A drone's landing skid is a thin carbon tube, 22 mm outside with a 1 mm wall. It passes through two 2 mm plates at the foot of each leg, whose outer faces are 40 mm apart. Each plate has a 25 mm hole in a rounded end 34 mm across.

This part fills the gap between plate and tube, and must fix the tube against sliding and turning without a hole in it. A nose-first landing can put 540 N on the skid 175 mm from the middle of the foot. The foot is wet and dirty in use. We need 100 a year.

The off-centre landing levers the tube against the nearer plate. Bare plates have their centres 38 mm apart: 540 x 194 / 38 = 2.8 kN, which on a 2 mm edge is 63 MPa on a 1 mm carbon wall. So the part is a flanged bush, 8 mm long, that spreads the force over the 7.4 mm of tube between its bore's chamfers. With support centres 44 mm apart, that is 540 x 197 / 44 = 2.4 kN, or about 15 MPa.

I turn it from 6061-T6 bar. A 24.7 mm spigot, 2 mm long, ends flush with the plate's inner face. The flange is 32 mm across and 6 mm thick, and stays inside the plate's 34 mm end. The bore is 22.3 mm, leaving 0.15 mm all round for adhesive, as does the spigot. Bonding holds the tube without drilling it.

Spigot and bore come from one chucking, so they run true to each other. The outer edges of both ends and both mouths of the bore are broken by 0.3 mm. The tube enters the second collar at its spigot end, where a sharp bore would scrape the tube and its adhesive.

The collar is anodised all over, bonded faces too, because bare aluminium corrodes against carbon in the wet. Glass beads of 0.1 mm in the epoxy keep the tube off the metal, and a fillet of epoxy seals both ends of the joint.

CAD program (OpenSCAD, mm):

```openscad
// Skid collar. A flanged bush, bonded into the plate at the leg's foot and on the skid. Z = 0 is the plate's outer face.

$fn = 96;

LEAD_IN = 0.3;
GEAR_D = 22;
CHEEK_T = 2;
COLLAR_D = 32;
COLLAR_H = 6;
COLLAR_SPIGOT_D = 25;
COLLAR_PLAY = 0.3;

module collar() {
    flange_r = COLLAR_D / 2;
    spigot_r = (COLLAR_SPIGOT_D - COLLAR_PLAY) / 2;
    bore_r = (GEAR_D + COLLAR_PLAY) / 2;

    rotate_extrude()
        polygon([
            [bore_r, -CHEEK_T + LEAD_IN],  // the tube enters the second collar here
            [bore_r + LEAD_IN, -CHEEK_T],
            [spigot_r - LEAD_IN, -CHEEK_T],
            [spigot_r, -CHEEK_T + LEAD_IN],
            [spigot_r, 0],
            [flange_r, 0],
            [flange_r, COLLAR_H - LEAD_IN],
            [flange_r - LEAD_IN, COLLAR_H],
            [bore_r + LEAD_IN, COLLAR_H],
            [bore_r, COLLAR_H - LEAD_IN]
        ]);
}

collar();
```
